This arm carries and lifts the trailing squeegee of a floor-scrubbing robot, in constant splash. Positions are in mm aft of the drive axle (y) and above the floor (z). It pivots at y 45, z 110 on 8 mm screws in two hangers whose outer faces are 80.5 apart, through flanged bushes of 10 mm outside diameter with 1 mm flanges. An actuator pulls up with at most 900 N on a cross pin at y 145, z 109.4, held in two lugs near the centre line; the pin, with a 10 mm head, is fitted from the side. A 30 mm upright boss at y 200 takes the squeegee's swing pin. A 14.3 mm stop pin on the squeegee, 60 behind that axis, must limit the swing to ±20°. Two centring springs hook on M5 posts at y 120, z 92, one on each side. The squeegee's carrier passes below z 60. Yearly need: 200.

Flat sheet would bend if the actuator pulled its full 900 N on a caught squeegee, so the arm is a channel: 3.04 mm stainless 304, laser-cut and bent, 90 mm wide, with its floor at z 70, clear of the carrier.

The cheeks straddle the hangers, leaving 0.7 mm of play on each side beyond the bush flanges. They rise to z 124 round the pivot and the actuator's pin, then fall away, and end 12 mm behind the swing axis. So the boss sits in the stiff channel and not in flat sheet.

Behind it only a 72 mm wide tongue goes on, with a curved slot for the stop pin. The slot is 14.9 mm wide, and its ends stop the pin at 20°; no separate stops are needed.

The bush holes are reamed. Holes of 14 mm in both cheeks let the actuator's pin through to the lugs inside, and the spring posts' holes are tapped M5.

The model, in build123d:

```python
"""Lift arm."""

import math
from build123d import *

ON = (Align.CENTER, Align.CENTER, Align.MIN)
THIN, LIGHT, SHEET, PLATE, HEAVY = 1.52, 1.9, 3.04, 4.76, 6.35  # 16, 14 and 11 gauge, 3/16 and 1/4 inch
BEND_R = {THIN: 2, LIGHT: 2.5, SHEET: 4, PLATE: 6, HEAVY: 8}
TUBE = 25.4
ANGLE_WALL = 3.175
SHELF_Z = 400
BEAM_Z = SHELF_Z - ANGLE_WALL - TUBE  # underside of the two beams that carry the actuators
FRAME_LUG_H = 16
LIFT_Y = (-58, 145)
LIFT_SHUT = (200, 220)
ARM_LIFT, LIFT_Z = 26, BEAM_Z - FRAME_LUG_H
LIFT_PINS = [*[(y, LIFT_Z) for y in LIFT_Y], (LIFT_Y[0], LIFT_Z - LIFT_SHUT[0]), (LIFT_Y[1], LIFT_Z - LIFT_SHUT[1] - ARM_LIFT)]
BUSH = (8, 10, 5.5, 15)
ARM_PIVOT, ARM_HALF, ARM_Z = (45, 110), 45, 70
SWING_Y = 200
SWING = 20
BOSS_D = 30
SWING_STOP = 60
STOP_D = 14.287
STOP_PLAY = 0.3
SPRING_Y = (120, 268)
SPRING_Z = 86
SPRING_POST = (6, 30, 5)


def rod(d, z0, z1, spots=((0, 0),), plane=Plane.XY, mode=Mode.ADD):
    """Adds cylinders from z0 to z1 along the plane's normal."""
    with Locations(*[plane.location * Pos(x, y, min(z0, z1)) for x, y in spots]):
        Cylinder(d / 2, abs(z1 - z0), align=ON, mode=mode)


def bore(d, z0, z1, spots=((0, 0),), plane=Plane.XY):
    rod(d, z0, z1, spots, plane, Mode.SUBTRACT)


def outline(*corners):
    """A polygon; a third number at a corner is its radius."""
    with BuildSketch() as sketch:
        area = sum(a[0] * b[1] - a[1] * b[0] for a, b in zip(corners, corners[1:] + corners[:1]))
        Polygon(*[c[:2] for c in (corners if area > 0 else corners[::-1])], align=None)
        for x, y, radius in (c for c in corners if len(c) > 2):
            fillet(sketch.vertices().sort_by_distance((x, y, 0))[0], radius)
    return sketch.sketch


def mirrored(*half):
    """The corners of a figure that is symmetric about its y axis."""
    return (*half, *[(-c[0], *c[1:]) for c in half[::-1]])


def folded(t, *path):
    """The section of a bent sheet of thickness t that lies to the left of path."""
    points = [Vector(*p) for p in path]
    ways = [(b - a).normalized() for a, b in zip(points, points[1:])]
    near, far = [], []
    for point, a, b in zip(points, ways[:1] + ways, ways + ways[-1:]):
        other = point + Vector(-a.Y - b.Y, a.X + b.X) * t / (1 + a.dot(b))
        turn = a.cross(b).Z
        near.append((point.X, point.Y, BEND_R[t] + t * (turn > 0))[:3 if abs(turn) > 0.01 else 2])
        far.append((other.X, other.Y, BEND_R[t] + t * (turn < 0))[:3 if abs(turn) > 0.01 else 2])
    return outline(*near, *far[::-1])


def prism(sketch, plane, z0, z1, mode=Mode.ADD):
    """Extrudes a sketch on a plane from z0 to z1."""
    extrude(plane.offset(z0).location * sketch, amount=z1 - z0, dir=plane.z_dir, mode=mode)


y, z = ARM_PIVOT
front, cheek_end, end = y - 14, SWING_Y + 12, SWING_Y + SWING_STOP + 17
swing = SWING - math.degrees(STOP_PLAY / SWING_STOP)
with BuildPart() as arm:
    prism(folded(SHEET, (-ARM_HALF, z + 14), (-ARM_HALF, ARM_Z), (ARM_HALF, ARM_Z), (ARM_HALF, z + 14)), Plane.XZ, -cheek_end, -front)
    prism(outline((front, ARM_Z - 1), (cheek_end, ARM_Z - 1), (cheek_end, SPRING_Z + 14, 6), (LIFT_Y[1] + 18, z + 14, 30), (front, z + 14, 12)), Plane.YZ, -ARM_HALF, ARM_HALF, Mode.INTERSECT)
    prism(outline(*mirrored((36, cheek_end), (36, end, 14))), Plane.XY, ARM_Z, ARM_Z + SHEET)
    bore(BUSH[1], -ARM_HALF, ARM_HALF, [ARM_PIVOT], Plane.YZ)
    bore(SPRING_POST[2], -ARM_HALF, ARM_HALF, [(SPRING_Y[0], SPRING_Z + 6)], Plane.YZ)
    bore(14, -ARM_HALF, ARM_HALF, [LIFT_PINS[3]], Plane.YZ)  # the actuator's pin goes in through these
    bore(BOSS_D + 0.3, ARM_Z, ARM_Z + SHEET, [(0, SWING_Y)])
    with BuildSketch(Plane.XY.offset(ARM_Z)):  # the ends of this slot stop the swing
        SlotArc(CenterArc((0, SWING_Y), SWING_STOP, 90 - swing, 2 * swing, mode=Mode.PRIVATE), STOP_D + 2 * STOP_PLAY)
    extrude(amount=SHEET, mode=Mode.SUBTRACT)

result = arm.part
```
